The core of a servo motor's rotor is 66 mm long and built up from this sheet. It is pressed on a steel shaft ground to 16.04 mm, with two opposite keyways 3 mm wide whose floors lie 6.5 mm from the axis. Ten magnets a ring, each 7.3 mm wide and 2.8 mm thick at the middle, are bonded round it and must end at 31 mm diameter, evenly spaced. The core passes 5.4 N m at peak and must stay tight up to 110 °C. Flux in it hardly changes as it turns. Yearly demand is 1.32 million sheets.

Because the flux is nearly steady, thin sheet gains little here. I use 0.5 mm M400-50A, and 132 sheets make the length.

The bore is 16 mm, held within 0.026 mm, so even the largest keeps 0.014 mm of grip on the shaft. Shaft and sheet are both steel, and heat does not loosen them.

Two tongues, 2.92 mm wide, enter the keyways and stop 0.3 mm short of their floors. They line up the magnet seats through the stack. At peak each row of tongues takes about 5.4/(2 × 0.0074) = 365 N, or under 3 N a sheet.

The ten flats lie 12.7 mm from the axis, which puts the magnets' crowns at 15.5. Each flat is 7.45 mm wide between small ribs that space the magnets. Bore, tongues and flats are cut in one stroke, so they run true to each other.

The model, in CadQuery:

```python
"""Rotor lamination."""

import cadquery as cq

POLES = 10
ROTOR_SHEET = 0.5
MAGNET_W = 7.3
MAGNET_SEAT = 12.7
MAGNET_PLAY = 0.15
CORE_D = 27.8
CORE_BORE = 16
KEY_W = 3
KEY_PLAY = 0.08
KEY_TIP = 6.8

core = cq.Workplane("XY").circle(CORE_D / 2).circle(CORE_BORE / 2).extrude(ROTOR_SHEET)

seats = (
    cq.Workplane("XY")
    .polarArray(MAGNET_SEAT, 0, 360, POLES)
    .rect(CORE_D / 2 - MAGNET_SEAT + 0.1, MAGNET_W + MAGNET_PLAY, centered=(False, True))
    .extrude(ROTOR_SHEET)
)

# tongues line up the magnet seats and carry the torque
tongues = (
    cq.Workplane("XY")
    .polarArray(KEY_TIP, 0, 360, 2)
    .rect(KEY_W, KEY_W - KEY_PLAY, centered=(False, True))
    .extrude(ROTOR_SHEET)
)

result = core.cut(seats).union(tongues)
```
